We need a foot that holds one end of a rail from the front; the same part must serve both ends. Take the foot's underside and vertical centreline as datum.

- The rail's flat front face bolts to it with three M8 bolts, 30 mm apart and 89.5 mm up, the middle one on the centreline.
- One M10 site bolt, parallel to those, sits 32 mm up and 30 mm to the right as seen from the front. Its height on site may be 10 mm out either way.
- A bought rubber stop, 20 mm across with an M6 × 10 stud, points along the rail toward the trolley. Its axis is 84 mm up and 12 mm in front of the rail's face. Its seat may be at most 60 mm from the centreline.

The foot carries about 120 N. A 14 kg trolley hits the stop at 0.3 m/s. It stands outdoors. 200 a year.

The foot needs a flat face for the rail and an upright face square to it for the stop. A steel channel has both, so I saw it from 101.6 × 31.75 mm S235 channel with a 4.76 mm wall, 100 mm long, and mill the holes. It is painted for outdoors.

The web takes three 9 mm holes for the rail. An 11 mm slot with 30 mm between its end centres lets the site bolt sit 15 mm high or low, against the 10 mm asked.

The stop screws into a leg, 50.8 mm from the centreline. Both legs are tapped M6, so one part serves either end of the rail. The trolley brings ½ × 14 × 0.3² = 0.63 J. If the rubber gives only 5 mm, the mean force is 126 N, acting just 7 mm from the web's inner face, so the leg hardly bends.

The model, in build123d:

```python
"""Front support. Both legs are tapped for a bump stop, so that it serves either end of the rail."""

from build123d import *

CLEAR = {3: 3.4, 4: 4.5, 5: 5.5, 6: 6.6, 8: 9, 10: 11}  # ISO 273
rail_z = 96
support_w, support_leg, support_wall, support_h = 101.6, 31.75, 4.76, 100
rail_bolt_pitch, rail_bolt_drop = 30, 6.5
site_slot_y, site_slot_z, site_adjust = 30, 32, 15  # slots for the site's M10 bolts
bump_x = 12
bump_z = 84
X = Vector(1, 0, 0)
Y = Vector(0, 1, 0)


def toward(way, *point):
    """A place whose z points that way."""
    return Plane(origin=point or (0, 0, 0), z_dir=way).location


def facing(way, points):
    """Places on a face that looks that way."""
    return Locations(*[toward(way, *p) for p in points])


def make_support(hand):
    with BuildPart() as support:
        with BuildSketch():
            Rectangle(support_w, support_leg, align=(Align.CENTER, Align.MIN))
            with Locations((0, support_wall)):
                Rectangle(support_w - 2 * support_wall, support_leg, align=(Align.CENTER, Align.MIN), mode=Mode.SUBTRACT)
        extrude(amount=support_h)
        with facing(Y, [(k * rail_bolt_pitch, 0, rail_z - rail_bolt_drop) for k in (-1, 0, 1)]):
            Hole(CLEAR[8] / 2)
        with BuildSketch(Plane.XZ), Locations((hand * site_slot_y, site_slot_z)):
            SlotCenterToCenter(2 * site_adjust, CLEAR[10], rotation=90)
        extrude(amount=-support_wall, mode=Mode.SUBTRACT)
    return support.part


with BuildPart() as support:
    add(make_support(-1))
    with facing(X, [(0, bump_x, bump_z)]):
        Hole(6 / 2)

result = support.part
```
